- Job: covers the signal openings in the white top of a window cleaning robot. Three lamps and an infrared remote must work through it, while the unlit inside stays hidden.
- Datum: centre of the deck's round end, x across, y toward the end.
- Openings to cover: 15 x 16 mm at (-19, -0.5) and at (0, 0.5); a round of radius 9 at (14, 4.5); three lamp holes of about 4.3 mm at x = -11, 0 and 11, y = 19.5.
- Keep clear of sound holes whose nearest edge is at y = 39.7.
- The deck is flat within a radius of 42 mm about the datum and, toward negative y, within 42 mm each side down to y = -25. The top must lie flush with it.
- Wiped by hand; damp air beneath; no load beyond a finger.
- 100,000 a year.

Light and infrared must pass but the inside must not show, so the piece is smoked polycarbonate, injection moulded in a polished mould. It is a flat plate 1.5 mm thick, thin enough to lie flush in a shallow recess.

The outline is an arch of 35.5 mm radius about the datum, concentric with the deck's round end. It stops 4.2 mm short of the sound holes. Straight sides run down to a hollow lower edge with 3 mm corners. This leaves about 7 mm or more of plate round the group of openings, which is a continuous land for adhesive with no screws or hooks in view. A 0.3 mm chamfer round the top takes off the sharp edge where a cloth or finger passes.

The model, in CadQuery:

```python
"""Window. The brief's datum lies at x = 0, y = 72.5 here, and the deck's face at z = 58.5."""

import cadquery as cq

DISC_Y = 72.5  # from the origin to the centre of the deck's round end
DECK_Z = 58.5
WINDOW_R, WINDOW_FOOT_Y, WINDOW_HOLLOW_Y, WINDOW_CORNER, WINDOW_T = 35.5, 50, 57.5, 3, 1.5


window = (
    cq.Workplane("XY", origin=(0, 0, DECK_Z - WINDOW_T))
    .moveTo(WINDOW_R, DISC_Y)
    .threePointArc((0, DISC_Y + WINDOW_R), (-WINDOW_R, DISC_Y))
    .lineTo(-WINDOW_R, WINDOW_FOOT_Y)
    .threePointArc((0, WINDOW_HOLLOW_Y), (WINDOW_R, WINDOW_FOOT_Y))
    .close()
    .extrude(WINDOW_T)
    .edges("|Z")
    .edges("<Y")
    .fillet(WINDOW_CORNER)
    .faces(">Z")
    .edges()
    .chamfer(0.3)
)

result = window
```
